An analyser's keypad needs a layer between its contact board and a 0.8 mm overlay, whose underside is 0.8 above the board. Each key must spring back and bridge gilt contacts under its centre. 400 a year.

Key diameters at the level of the overlay's underside, and centres (x, y), mm from the machine's datum; overlay holes are 0.4 larger:
- 9.5: 12 pitch from (-124,-204) ×10, (-123,-217) ×9, (-116,-230) ×7
- 12: 16 × 19.5 grid from (4,-183), rows of 3, 3, 3, 2 toward -y; radius 62 about (0,-204), every 17° from -68° to 68° off +y; (-39,-182), (-26,-170), (-9,-164), (-167,-205), (-145,-205)
- 11: (105,-204), (93,-216), (117,-216), (105,-228)
- 10: (-145,-221), (64,-204), (160,-204), (160,-219)
- 16: (67,-228)
- 22 × 9.5 slot: (-21,-230)

Board edges: x ±185; front R554.5 about (0,303); rear y -196, R109 about (±130,-87), R54.3 about (0,-185.8).

All 61 keys must return by themselves and conduct, so one silicone moulding replaces 61 caps and springs. The sheet is 0.8 thick and fills the space under the overlay, which traps it without fasteners.

Each key stands on a sloping web at 45°, about 0.4 thick. The web folds when pressed and lifts the key again. Under the key a 4 mm pill hangs 0.8 above the board, which sets the travel. Silicone insulates, so the pills are printed with carbon ink after moulding.

The keys rise to 3 mm above the board. That is 1.4 above the overlay at rest and 0.6 when pressed, so a finger never has to push into the hole. Their upper sides lean 8° to leave the mould.

The arc's nine keys stand at radius 58, not at the brief's 62. At 62 the two at ±51° would reach 2.0 past the sheet's rear edge, so about a quarter of their web would have nothing to stand on. At ±34° under 0.1 of sheet would be left behind the hollow. Radius 58 leaves at least 1.8 of sheet behind each key. The designers of board and overlay are asked to move these nine contacts and holes 4 toward (0,-204) as well, before the mould is cut: the mat doesn't fit them at 62.

A press takes about 40% of the room under a 9.5 key: air shut in there would push back with some 3 N, and once it had leaked out, suction would hold the key down. So grooves 1.5 wide and 0.3 deep in the underside join all 61 hollows, and the longest runs out at both sides of the sheet.

CAD program (CadQuery, mm):

```python
"""Key mat. Each key stands on a web of 45 degrees, 0.4 thick, and travels 0.8 until its carbon-coated pill meets the board."""

from math import cos, hypot, radians, sin
import cadquery as cq

FRONT = -265
BOW_R = 568
LID_ARC = (130, -87)
LID_R = 102
KEYPAD_REAR = -128
KEY_MAT_HALF_W = 185
KEY_MAT_T = 0.8
KEY_PITCH, KEY_WEB_TOP, KEY_TRAVEL = 12, 1.8, 0.8
LETTER_KEYS = [(x + KEY_PITCH * k, y) for x, y, n in ((-124, -204, 10), (-123, -217, 9), (-116, -230, 7)) for k in range(n)]
NUMBER_KEYS = [(4 + 16 * c, -183 - 19.5 * r) for r in range(4) for c in range(3 if r < 3 else 2)]
FUNCTION_ARC = 58  # at 62 two of its keys would overhang the sheet's rear edge
FUNCTION_KEYS = [(FUNCTION_ARC * sin(radians(a)), -204 + FUNCTION_ARC * cos(radians(a))) for a in range(-68, 69, 17)] + [(-39, -182), (-26, -170), (-9, -164)]
CURSOR_KEYS = [(105, -204), (93, -216), (117, -216), (105, -228)]
KEYS = ([(*at, 9.5) for at in LETTER_KEYS] + [(*at, 12) for at in NUMBER_KEYS + FUNCTION_KEYS] + [(*at, 11) for at in CURSOR_KEYS]
        + [(-167, -205, 12), (-145, -205, 12), (-145, -221, 10), (64, -204, 10), (67, -228, 16), (160, -204, 10), (160, -219, 10)])
SPACE_KEY = (-21, -230)
SPACE_L = 22
VENT_W, VENT_DEEP = 1.5, 0.3


def oblong(u, v, height):
    return cq.Workplane("XY").box(u[1] - u[0], v[1] - v[0], height, centered=False).translate((u[0], v[0], 0))


def keypad_field(inset):
    flank = LID_R + 3.5
    rise = LID_ARC[1] - KEYPAD_REAR
    crown = (LID_ARC[0] ** 2 + rise ** 2 - flank ** 2) / (2 * (flank - rise))
    centre_y = KEYPAD_REAR - crown
    reach = (crown - inset) / hypot(LID_ARC[0], LID_ARC[1] - centre_y)
    blend_x, blend_y = LID_ARC[0] * reach, centre_y + (LID_ARC[1] - centre_y) * reach
    x, rear, bow = KEY_MAT_HALF_W, LID_ARC[1] - flank - inset, BOW_R - 10 - inset
    tip = FRONT + BOW_R - (bow ** 2 - x ** 2) ** 0.5
    return (
        cq.Workplane("XY")
        .moveTo(-x, tip)
        .threePointArc((0, FRONT + BOW_R - bow), (x, tip))
        .lineTo(x, rear)
        .lineTo(LID_ARC[0], rear)
        .radiusArc((blend_x, blend_y), flank + inset)
        .threePointArc((0, KEYPAD_REAR - inset), (-blend_x, blend_y))
        .radiusArc((-LID_ARC[0], rear), flank + inset)
        .lineTo(-x, rear)
        .close()
    )


def key_shapes(grow, span, taper):
    """All keys' outlines, extruded from span[0] to span[1]."""
    sketch = cq.Workplane("XY", origin=(0, 0, span[0]))
    for x, y, d in KEYS:
        sketch = sketch.moveTo(x, y).circle(d / 2 + grow)
    sketch = sketch.moveTo(*SPACE_KEY).slot2D(SPACE_L + 2 * grow, 9.5 + 2 * grow)
    return sketch.extrude(span[1] - span[0], taper=taper)


def vents():
    """Grooves that join the hollows under all keys; the longest runs out at the sheet's sides."""
    half = VENT_W / 2
    rows = [oblong((x0, x1), (y - half, y + half), VENT_DEEP) for x0, x1, y in
            ((-186, 186, -204), (-145, 160, -218), (-116, 105, -230), (-54, 54, -182.5), (-45, -9, -167))]
    columns = [oblong((x - half, x + half), (-241.5, -183), VENT_DEEP) for x in (4, 20)]
    arc = (
        cq.Workplane("XY", origin=(0, -204, 0))
        .circle(FUNCTION_ARC + half)
        .circle(FUNCTION_ARC - half)
        .extrude(VENT_DEEP)
        .intersect(oblong((-60, 60), (-182, -140), VENT_DEEP))
    )
    return rows + columns + [arc]


mat = keypad_field(3.5).extrude(KEY_MAT_T)
for vent in vents():
    mat = mat.cut(vent)

pills = (
    cq.Workplane("XY", origin=(0, 0, KEY_TRAVEL))
    .pushPoints([key[:2] for key in KEYS] + [SPACE_KEY])
    .circle(2)
    .extrude(KEY_WEB_TOP - KEY_TRAVEL)
)

mat = (
    mat.union(key_shapes(0, (KEY_MAT_T, KEY_WEB_TOP), 45))
    .union(key_shapes(KEY_MAT_T - KEY_WEB_TOP, (KEY_WEB_TOP, 3), 8))
    .cut(key_shapes(0.2, (0, KEY_WEB_TOP), 45))
    .union(pills)
)

result = mat
```
